A backup ball bearing catches the shaft of a levitated vacuum pump when the levitation stops. Your part holds its outer ring down, so that it neither lifts nor creeps round when a spinning shaft lands in it.

Heights count from the top face of the column, z = 0.
- Bearing: 40 × 52 × 7, in a springy sleeve in a seat of radius 26.75. Its top stands at z = 0.2.
- Column: flat out to radius 42, with three M3 threads at radius 31, at 0, 120 and 240°.
- Shaft: radius 19.9 in the bearing, with a collar of radius 22 from z = 4 upward.
- Rotor: spins overhead as a cone, 44 mm in radius at z = 0 and 1 mm less for each millimetre up. Screw heads, 3 mm high, need room too.

Vacuum under dry nitrogen, at times traces of chlorine. The part must come off at each overhaul.

Only the bearing's outer ring may be touched. The bore is therefore radius 24.5, which laps 1.5 mm over that ring and clears the turning shaft by 4.6 mm, and the collar above by 2.6 mm.

The bearing stands 0.2 mm proud, so a flat underside rests on it and not on the column. The force of the three screws then goes into the bearing, up to about 1 kN each. There the ring, pulled down 5 mm outside the bearing, has dished by 0.2 mm, and its rim meets the column and takes a share of any more. The 3 kN already on the bearing holds it. A step in the underside would only add a tolerance.

It is a plain ring, 3 mm thick and turned from stainless 304, which needs no coating against traces of chlorine that could flake into the bearing. Three holes of 3.4 mm take the M3 screws. The outside of radius 34.5 leaves 1.8 mm of metal beyond them.

The screw heads end at z = 6.2 and reach radius 33.75. The rotor's cone is at radius 37.8 there, so they clear it by almost 3 mm. Three screws release the bearing at overhaul.

CAD program (build123d, mm):

```python
"""Upper retainer; z = 0 is its underside, 0.2 mm above the column's top face."""

from collections import namedtuple
from build123d import *

CLEAR = {3: 3.4, 4: 4.5, 5: 5.5, 6: 6.6, 8: 9, 10: 11}
UP = (Align.CENTER, Align.CENTER, Align.MIN)
Bolts = namedtuple("Bolts", "m r n start")
Bearing = namedtuple("Bearing", "bore outside width")
TOP_BEARING = Bearing(40, 52, 7)
TOP_BOLTS = Bolts(3, 31, 3, 0)
RETAINER_T = 3


def circle_of(bolts):
    return [Rot(0, 0, bolts.start + 360 * i / bolts.n) * Pos(bolts.r, 0) for i in range(bolts.n)]


def ring(inner, outer, height, edge=None):
    with BuildPart() as piece:
        Cylinder(outer, height, align=UP)
        if inner:
            Hole(inner)
        if edge:
            chamfer(piece.edges().filter_by(GeomType.CIRCLE), edge)
    return piece.part


def clear(bolts):
    with Locations(*circle_of(bolts)):
        Hole(CLEAR[bolts.m] / 2)


bearing = TOP_BEARING
bolts = TOP_BOLTS
margin = 3.5

with BuildPart() as piece:
    add(ring(bearing.outside / 2 - 1.5, bolts.r + margin, RETAINER_T))
    clear(bolts)

result = piece.part
```
